Between the winding and the grounded iron of a motor fed from a 325 V link, each stator slot needs an insulating lining: 18 a motor, 18,000 a year. Measured from the motor's axis, the slot runs from the tooth tips at 17.9 mm, where it is 3.3 mm wide, outward between flanks leaning 10° each way, to a round floor of 2.56 mm radius centred at 23.4 mm; the stack is 90 mm long with sharp stamped ends. Toward the bore the slot opens through a mouth 1.8 mm wide; a separate film wedge, put in with the wire, closes it, and its legs lap inside the liner. Inside go 40 turns of 0.63 mm wire, which must keep about 26 mm² of room, and in lasting use the winding reaches 119 °C at standstill and about 140 °C at full speed.

Every tenth of a millimetre here comes out of the copper's room, so the lining is thin film rather than a moulded trough. PEN film of 0.25 mm is die-cut flat and bent hot into the slot's shape.

It covers the floor and both flanks up to the tooth tips in one piece, with no joint behind the wire. The side toward the bore stays open so that the wire can be laid in; there the wedge keeps the wire off the tooth tips.

The liner is 95 mm long and stands 2.5 mm out at each end. Without that cuff the wire would bend over the sharp edge of the last sheet.

The cheaper PET suits about 130 °C. That covers 119 °C at standstill with little to spare, but falls about 10 °C short of the 140 °C at full speed. So the film is PEN of class F, good for 155 °C, which leaves about 15 °C at full speed. It is no thicker than PET would be, and takes no more of the copper's room.

The model, in CadQuery:

```python
"""Slot liner. Folded film about the slot at +x; z = 0 is the middle of the stack."""

import math
import cadquery as cq

SHEET, SHEETS = 0.5, 180
STACK = SHEET * SHEETS
SLOTS = 18
SLOT_PITCH = 360 / SLOTS
TOOTH_W = 3
SLOT_TOP = 17.9
SLOT_CENTRE = 23.4
SLOT_R = SLOT_CENTRE * math.sin(math.radians(SLOT_PITCH / 2)) - TOOTH_W / 2
FILM, CUFF = 0.25, 2.5  # thickness of the PEN film, class F; how far the liner stands out of the stack at each end


def polar(r, angle):
    return r * math.cos(math.radians(angle)), r * math.sin(math.radians(angle))


def slot_half(x, inset=0):
    """Half the slot's width at x from the axis, between teeth with parallel sides."""
    a = math.radians(SLOT_PITCH / 2)
    return x * math.tan(a) - (TOOTH_W / 2 + inset) / math.cos(a)


def slot_room(inset):
    """A round-bottomed slot about +x from the tooth tips outward, less a lining of that thickness."""
    x, y = polar(SLOT_R - inset, 90 + SLOT_PITCH / 2)
    lip = slot_half(SLOT_TOP, inset)
    return (
        cq.Workplane("XY")
        .moveTo(SLOT_CENTRE + x, y)
        .lineTo(SLOT_TOP, lip)
        .lineTo(SLOT_TOP, -lip)
        .lineTo(SLOT_CENTRE + x, -y)
        .threePointArc((SLOT_CENTRE + SLOT_R - inset, 0), (SLOT_CENTRE + x, y))
        .close()
    )


outside, inside = slot_room(0), slot_room(FILM)
liner = outside.extrude(STACK / 2 + CUFF, both=True).cut(
    inside.extrude(STACK / 2 + CUFF, both=True)
)

result = liner
```
